- Closes the top of a light-tight cabinet, and carries its mains sockets and switches.
- Datum: x right from centre, y back from the cabinet's front face, z down from its top.
- Side walls: inner faces 353 apart; M4 screws come through at y 91.5 and 181.5, z 12.
- Back panel: inner face at y 281.5, with a notch 260 wide and 46 deep for plugs.
- Front rail: top edge at z 52, y 0 to 1.5. Door below: top at z 55, front at y -17.
- Rear cut-outs at z 28: inlet 27.5 x 20 at x -100; fuses 13 x 13 at x -55 and -15; outlet 32.5 x 24.8 at x 35.
- Two rockers, 22.2 x 19.2, at x 81 and 118, above the door and tilted up to the user.
- Door switch, 16 x 10, facing down at x 160, y -7.
- Protective earth: M4 stud through the rear wall at x -140, z 20, pointing inward, with bare metal round it.
- Inner ceiling, which keeps hands from the mains terminals: two M3 screws come up through 4 mm holes at x -130 and 130, y 6.
- Batch: 500 a year.

Every seam over the chamber is a possible light leak, so top, rear wall and front header are one sheet. It is 1.5 mm DC01, laser cut with all its openings, given six bends and powder coated, except on the inside round the earth stud, where the metal stays bare so that the earth joint conducts.

The sheet is 352.4 mm wide, 0.3 mm clear of each side wall. Its rear wall hangs 60 mm down behind the 46 mm notch, a 14 mm overlap, and carries the sockets where plugs can reach them.

At the front, a 40 mm high face leans back 20 degrees and turns the rockers up to the user. Below it, a 12 mm upright nose stands 1 mm ahead of the door. The sheet then turns back 28 mm at z 52. This strip rests on the front rail, runs 8.5 mm past it to cover the joint, and holds the door switch over the door's top edge.

Side skirts, 20 mm deep, stiffen the top. Their 5.4 mm holes take clinch nuts for the side screws, as the sheet is too thin to thread.

CAD program (CadQuery, mm):

```python
"""Roof. Here y runs back from mid-depth, 141.5 behind the cabinet's front face, and z runs up from its top."""

from itertools import pairwise
from math import cos, radians, sin, tan
import cadquery as cq

T = 1.5
GAP = 0.3
M4_CLINCH = 5.4
W, D, H = 356, 283, 483
FRONT, BACK = -D / 2, D / 2
INNER_W, INNER_D = W - 2 * (T + GAP), D - 2 * (T + GAP)
HEAD_H, HEAD_SLOPE_H, HEAD_ANGLE, HEAD_RETURN = 52, 40, 20, 28
HEAD_BACK = HEAD_SLOPE_H * tan(radians(HEAD_ANGLE))
ROOF_SKIRT = 20
ROOF_REAR = 60
DOOR_D = 16
DOOR_GAP = 1
DOOR_Y = FRONT - DOOR_GAP - DOOR_D
HEAD_Y = DOOR_Y - 1
ROCKER_CUT = (22.2, 19.2)
INLET_CUT = (27.5, 20)
OUTLET_CUT = (32.5, 24.8)
FUSE_CUT = (13, 13)
INTERLOCK_CUT = (16, 10)
X, Y, Z = cq.Vector(1, 0, 0), cq.Vector(0, 1, 0), cq.Vector(0, 0, 1)
SIDES = (-1, 1)


def at(point, out):
    """A place on a face: z points out of it and x lies level."""
    return cq.Plane(origin=point, xDir=Z.cross(out) if abs(out.z) < 1 else X, normal=out)


HEAD_OUT = cq.Vector(0, -cos(radians(HEAD_ANGLE)), sin(radians(HEAD_ANGLE)))
LIGHT_ROCKER, MAIN_ROCKER = (at((x, HEAD_Y + HEAD_BACK / 2, -HEAD_SLOPE_H / 2), HEAD_OUT) for x in (81, 118))
INTERLOCK = at((160, FRONT - 7, -HEAD_H), Z * -1)
ROOF_SCREWS = [at((s * W / 2, y, -12), X * s) for s in SIDES for y in (-50, 40)]
MAINS_INLET, FUSE_L, FUSE_N, JUMPER_OUTLET = (at((x, INNER_D / 2, -28), Y) for x in (-100, -55, -15, 35))
ROOF_EARTH = at((-140, INNER_D / 2, -20), Y * -1)
CEILING_FRONT = [at((s * 130, FRONT + 6, -HEAD_H), Z * -1) for s in SIDES]


def block(x, y, height):
    """A box between two x and two y, with its height about the middle."""
    return cq.Workplane("XY", origin=(sum(x) / 2, sum(y) / 2, 0)).box(abs(x[1] - x[0]), abs(y[1] - y[0]), height)


def pierce(body, places, size, depth=7):
    """A hole (size is a diameter) or a window through the sheet at each place."""
    for place in places:
        if isinstance(size, tuple):
            tool = cq.Workplane(place).box(*size, 2 * depth)
        else:
            tool = cq.Workplane(place).cylinder(2 * depth, size / 2)
        body = body.cut(tool)
    return body


def folded(corners, width, middle, t=T):
    """A strip of sheet that is bent to the left at each corner; its metal lies to the left of them."""
    face = [cq.Vector(*c) for c in corners]
    lefts = [Z.cross(b - a).normalized() for a, b in pairwise(face)]
    back = [p + (m + n) * (t / (1 + m.dot(n))) for p, m, n in zip(face, lefts[:1] + lefts, lefts + lefts[-1:])]
    strip = middle.workplane(offset=-width / 2).polyline(face + back[::-1]).close().extrude(width)
    for points, radius in ((face, 2 * t), (back, t)):
        for point in points[1:-1]:
            corner = middle.plane.toWorldCoords(point).toTuple()
            strip = strip.edges(cq.selectors.NearestToPointSelector(corner)).fillet(radius)
    return strip


def channel(span, height):
    return [(-span / 2, height), (-span / 2, 0), (span / 2, 0), (span / 2, height)]


rear, skirt_y = INNER_D / 2, HEAD_Y + HEAD_RETURN + 3
skirt_l = rear - 2 * T - skirt_y

roof = folded(
    [
        (rear, -ROOF_REAR),
        (rear, 0),
        (HEAD_Y + HEAD_BACK, 0),
        (HEAD_Y, -HEAD_SLOPE_H),
        (HEAD_Y, -HEAD_H),
        (HEAD_Y + HEAD_RETURN, -HEAD_H),
    ],
    INNER_W,
    cq.Workplane("YZ"),
)
for s in SIDES:
    roof = roof.cut(block((s * (INNER_W / 2 - 2 * T), s * W), (skirt_y, BACK), H))
    roof = roof.cut(block((s * (INNER_W / 2 - 3 * T), s * W), (skirt_y - T, skirt_y), H))
roof = roof.union(
    folded(channel(INNER_W, -ROOF_SKIRT)[::-1], skirt_l, cq.Workplane("XZ", origin=(0, skirt_y + skirt_l / 2, 0)))
)
roof = pierce(roof, [LIGHT_ROCKER, MAIN_ROCKER], ROCKER_CUT)
roof = pierce(roof, [INTERLOCK], INTERLOCK_CUT)
roof = pierce(roof, [MAINS_INLET], INLET_CUT)
roof = pierce(roof, [FUSE_L, FUSE_N], FUSE_CUT)
roof = pierce(roof, [JUMPER_OUTLET], OUTLET_CUT)
roof = pierce(roof, [ROOF_EARTH], 4)
roof = pierce(roof, ROOF_SCREWS, M4_CLINCH)
roof = pierce(roof, CEILING_FRONT, 4)

result = roof
```
